To free a locked toggle clamp, a finger presses this lever, which lies inside the lower handle's channel and pries up a lug on the toggle's link. In mm from its 2.8 mm pin, x rearwards and y upwards, the channel is 7.9 mm wide, with its floor at y = −9.4 under the nose. The lug is 4 mm thick and rests on the lever at (−16.6, −8.2), and that contact is also the toggle's stop when locked. Lifting the lug takes about 150 N before friction, and the finger should need no more than 100 N. The upper handle's edge is at y = 15, and the lower handle ends at x = 65. The upper handle is 18.6 mm wide, and the adjusting screw's knob, about as wide, hangs over the lever's tail at y = 16. Yearly need: 100,000, for use in gloves and near welding.

Leverage settles the length. The lug sits 16.6 mm ahead of the pin, and the tail reaches about 62 mm behind it, almost to the end of the handle. A finger presses about 53 mm behind the pin. That is 3.2 to 1, so 150 N at the lug takes about 47 N at the finger before friction. Friction in the loaded toggle may still bring it past the 100 N limit when dry: at a friction coefficient of 0.2 the lug takes about 400 N, and the finger needs 400 × 16.6 / 53 = 125 N. So the toggle's pins and ball are greased at assembly, and the user is told to oil them when the lever turns stiff, since heat from welding dries the grease. At a friction coefficient of 0.1 the lug then takes about 275 N, and the finger needs 275 × 16.6 / 53 = 86 N.

I press the lever from 1.2 mm C45 strip and harden it to 44 HRC. A shallow channel makes the thin strip stiff. At 7.5 mm outside it has 0.2 mm of play each side in the handle, and inside it leaves 5.1 mm for the 4 mm lug.

The nose is flat and lies on the handle's floor, so the locked load goes straight through its 1.2 mm thickness and doesn't bend the lever. Behind the pin the back curves upwards to give the tail its travel, and a rounded spoon end closes it. A finger can't get onto the channel itself there: locked on thin work, the last 20 mm of the tail lies less than 5 mm under the upper handle and the knob. So each wall turns outwards at the tail into a tab, 18 mm long and reaching 30 mm from the lever's middle plane, which gives a gloved finger about 20 mm beside the upper handle. Ahead of the tabs the handles leave about 100 mm for the hand that closes the clamp, and at full press the tabs stay about 1 mm above the lower handle's walls. Even the dry toggle's 125 N, pressed 16 mm out from the wall, bends a tab to only about 125 × 16 / 4.3 = 465 MPa, well below what the hardened strip bears.

CAD program (CadQuery, mm):

```python
"""Release lever. The origin is the clamp's jaw pivot; the lever's pin, from which the brief measures, is at LEVER_PIN."""

import math

import cadquery as cq

LEVER_PIN = (86, -17)
LEVER_HOLE_D = 3
JAW_T = 7.5
NOSE_Y = -26.4  # the lever's nose lies on the handle's floor
LEVER_T, LEVER_W, LEVER_R = 1.2, JAW_T, 3
LEVER_BACK = [(54, NOSE_Y, 0), (76, NOSE_Y, 40), (102, -22.8, 50), (134, -9.5, 60), (144, -7, 0)]
LEVER_SIDE = [(64, -30, 0), (64, -22.5, 2), (84, -12.6, 8), (107, -14.6, 45), (130, -4.3, 40), (150, -2.7, 0), (150, -30, 0)]
TROUGH_H = 21  # the walls before they are trimmed
# The finger's tabs, which reach out beside the upper handle. Their fold is drawn sharp, and takes a 1 mm inner radius
TAB_LINE = [(130, -4.2), (148, -2.6)]
TAB_REACH, TAB_R = 30, 5  # from the middle plane; the corners are rounded for gloves


def trace(plane, corners):
    """A line through (x, y, radius) corners, from a sharp first one."""
    points = [cq.Vector(x, y) for x, y, _ in corners]
    path = cq.Workplane(plane).moveTo(points[0].x, points[0].y)
    for i in range(1, len(corners)):
        p, r = points[i], corners[i][2]
        if r == 0:
            path = path.lineTo(p.x, p.y)
            continue
        a = (points[i - 1] - p).normalized()
        b = (points[(i + 1) % len(points)] - p).normalized()
        half = a.getAngle(b) / 2
        start = p + a * (r / math.tan(half))
        middle = p + (a + b).normalized() * (r / math.sin(half) - r)
        end = p + b * (r / math.tan(half))
        path = path.lineTo(start.x, start.y).threePointArc((middle.x, middle.y), (end.x, end.y))
    return path


def outline(plane, corners):
    return trace(plane, corners).close()


def spoon(back, width, r, wall, height):
    """The round end that closes a trough."""
    z = width / 2 - wall
    (x0, y0, _), (x1, y1, _) = back[-2:]
    end = cq.Plane(origin=(x1, y1, 0), xDir=(0, 0, 1), normal=(x0 - x1, y0 - y1, 0))
    profile = outline(end, [(0, wall, 0), (z, wall, r - wall), (z, height, 0), (0, height, 0)])
    return profile.revolve(180, (0, 0, 0), (0, 1, 0))


def trough(back, width, r, wall=0):
    """A round-backed bar along the line of the back, or with a wall the room in it."""
    z = width / 2 - wall
    (x0, y0, _), (x1, y1, _) = back[:2]
    start = cq.Plane(origin=(x0, y0, 0), xDir=(0, 0, 1), normal=(x0 - x1, y0 - y1, 0))
    section = outline(start, [(z, TROUGH_H, 0), (-z, TROUGH_H, 0), (-z, wall, r - wall), (z, wall, r - wall)])
    return section.sweep(trace("XY", back)).union(spoon(back, width, r, wall, TROUGH_H))


def tail_plate(line, reach, r, thickness):
    """A flat plate with its top along a line. The room in the trough opens it into a tab each side."""
    (x0, y0), (x1, y1) = line
    length = math.dist(*line)
    top = cq.Plane(origin=(x0, y0, 0), xDir=(x1 - x0, y1 - y0, 0), normal=(y1 - y0, x0 - x1, 0))
    corners = [(0, 0, 0), (0, reach, r), (length, reach, r), (length, -reach, r), (0, -reach, r)]
    return outline(top, corners).extrude(thickness)


def channel(back, side, width, r, wall, plate):
    return (
        trough(back, width, r)
        .intersect(outline("XY", side).extrude(width, both=True))
        .union(plate)
        .cut(trough(back, width, r, wall))
    )


pin_hole = cq.Workplane("XY").moveTo(*LEVER_PIN).circle(LEVER_HOLE_D / 2).extrude(LEVER_W, both=True)

tabs = tail_plate(TAB_LINE, TAB_REACH, TAB_R, LEVER_T)

result = channel(LEVER_BACK, LEVER_SIDE, LEVER_W, LEVER_R, LEVER_T, tabs).cut(pin_hole)
```
